- The conductor of a two-pole induction rotor: it carries current along the core and joins it at both ends.
- Core: Ø49.4, bore 28, 140 long, with 16 closed slots, 6.5 radially by 3.8 wide with round ends, centred on Ø42 and skewed 15° over the length.
- Datum: core end faces. Beyond each, the shaft measures up to Ø31 and a neighbour starts at 9 mm.
- The finished rotor passes through a 50 mm bore.
- Speed 18,000 rpm, running hot.
- 3,000 a year.

Driving sixteen separate bars through skewed slots and joining each to two rings is slow work at 3,000 a year, so the cage is die-cast straight through the core in A380, which flows well down 140 mm of narrow slot. It conducts less than half as well as pure aluminium, so the motor slips more and the rotor runs warmer.

In a two-pole cage with 16 bars, each end ring carries 1 / (2 sin 11.25°) = 2.56 times the bar current. A bar has 21.6 mm² of section, so the ring wants about 55 mm². It gets 64 mm²: 8 mm long, and 8.5 mm wide at the core.

The ring is 49 mm outside, below the core's rim, and 32 mm inside, clear of the 31 mm shaft. Both sides have 3.5° of draft. At 46 m/s a free ring would see 2,740 × 46² = 5.8 MPa. The end faces are turned flat after casting and leave 1 mm to the neighbour.

CAD program (CadQuery, mm):

```python
"""Rotor cage."""

from math import radians, tan
import cadquery as cq

CORE_L = 140
SLOTS = 24
BARS, BAR_CIRCLE, BAR_H, BAR_W, SKEW = 16, 42, 6.5, 3.8, 360 / SLOTS
END_RING_OD, END_RING_ID, END_RING_L, END_RING_DRAFT = 49, 32, 8, 3.5


def slope(angle):
    return tan(radians(angle))


def rotor_bars():
    """Skewed by one stator slot."""
    return (
        cq.Workplane("XY")
        .polarArray(BAR_CIRCLE / 2, 0, 360, BARS)
        .slot2D(BAR_H, BAR_W)
        .twistExtrude(CORE_L, SKEW)
    )


def end_rings():
    lean, end = END_RING_L * slope(END_RING_DRAFT), CORE_L + END_RING_L
    return (
        cq.Workplane("XZ")
        .polyline([
            (END_RING_OD / 2, CORE_L),
            (END_RING_OD / 2 - lean, end),
            (END_RING_ID / 2 + lean, end),
            (END_RING_ID / 2, CORE_L),
        ])
        .close()
        .revolve(360, (0, 0), (0, 1))
        .mirror("XY", (0, 0, CORE_L / 2), union=True)
    )


cage = end_rings().union(rotor_bars())

result = cage
```
